Each incubator has two rotary controls, one for temperature and one for shaking, and both get this knob: 1,200 a year. The user turns it to set a value and pushes it to switch that section on.

Take the panel's face on the encoder's axis as datum.

- The encoder's shaft is 6 mm across and ends 18.5 mm above the face. Its last 10 mm have a flat, 1.5 mm from the axis.
- A fixed bush, 7 mm across, stands 5.5 mm high round the shaft.
- The panel is covered by a 0.3 mm film with a 7.4 mm hole, which the knob should hide.
- A display window begins 24 mm from the axis and must stay readable.

Turning takes 12 N mm at each detent. Pushing takes 5 N over 0.5 mm. The knob must stay on without tools or loose parts, in a laboratory where hands may be wet.

At 1,200 a year the knob is moulded in ABS, as a hollow cup with a boss for the shaft. The outer wall stays between about 1.5 and 2.2 mm and the top is 2 mm, so it cools fairly evenly and sinks little. The exception is the boss behind the shaft's flat: it is 3.1 mm thick there, and may leave a faint sink in the top.

It is 19 mm high and tapers from 19.5 mm at the skirt to 16.5 mm at the top. At a radius of about 8.5 mm a detent takes 12 / 8.5 = 1.4 N at the fingers.

The shaft's end meets the inside of the top, which sets the rim 1.5 mm above the panel. That leaves 1.2 mm over the film, and 0.7 mm when pushed. The boss starts 7.5 mm above the rim, where it meets only the flatted part of the shaft and stays clear of the bush.

The deepest 2.8 mm of the socket grip hardest: a 5.94 mm bore, with two small crush ribs that press the shaft against its flat. The rest opens at 0.6°, so the core draws out and the shaft enters easily. It still grips lightly for another 2.9 mm, until the bore passes 6 mm.

The model, in FreeCAD:

```python
"""Knob. Its rim is at z = 0, 1.5 mm above the panel's face."""

import math

import FreeCAD as App
import Part
from FreeCAD import Vector

BOARD_DEEP = 8
KNOB_D, KNOB_TIP, KNOB_H, KNOB_GAP = 19.5, 16.5, 19, 1.5
ENCODER_TOP = 26.5
KNOB_FLOOR, KNOB_SLEEVE, KNOB_GRIP = ENCODER_TOP - BOARD_DEEP - KNOB_GAP, 7.5, 2.8


def d_wire(radius, flat, z):
    """D outline at height z, with its flat at y = flat."""
    x = math.sqrt(radius**2 - flat**2)
    left, right = Vector(-x, flat, z), Vector(x, flat, z)
    arc = Part.Arc(left, Vector(0, -radius, z), right)
    return Part.Wire([arc.toShape(), Part.LineSegment(right, left).toShape()])


def make_knob():
    r = KNOB_D / 2
    points = [(r - 2, 0), (r, 0), (r - 0.2, 5), (r - 0.9, 5.7), (KNOB_TIP / 2, KNOB_H), (0, KNOB_H), (0, KNOB_SLEEVE), (4.4, KNOB_SLEEVE), (4.6, KNOB_FLOOR), (KNOB_TIP / 2 - 1.7, KNOB_FLOOR)]
    section = Part.Face(Part.makePolygon([Vector(x, 0, z) for x, z in points + points[:1]]))
    knob = section.revolve(Vector(0, 0, 0), Vector(0, 0, 1), 360)
    knob = knob.makeFillet(1.2, [e for e in knob.Edges if e.CenterOfMass.z > KNOB_H - 0.01])

    grip_z = KNOB_FLOOR - KNOB_GRIP
    socket = d_wire(2.97, 1.47, grip_z)  # grips the encoder's 6 mm D shaft
    knob = knob.cut(Part.Face(socket).extrude(Vector(0, 0, KNOB_GRIP)))
    widen = (grip_z - KNOB_SLEEVE) * math.tan(math.radians(0.6))
    mouth = d_wire(2.97 + widen, 1.47 + widen, KNOB_SLEEVE)
    knob = knob.cut(Part.makeLoft([socket, mouth], True, True))

    ribs = []
    for angle in (225, 315):
        a = math.radians(angle)
        base = Vector(3.25 * math.cos(a), 3.25 * math.sin(a), grip_z)
        ribs.append(Part.makeCone(0.3, 0.4, KNOB_GRIP, base))  # crush ribs
    return knob.multiFuse(ribs).removeSplitter()


result = make_knob()
Part.show(result)
```
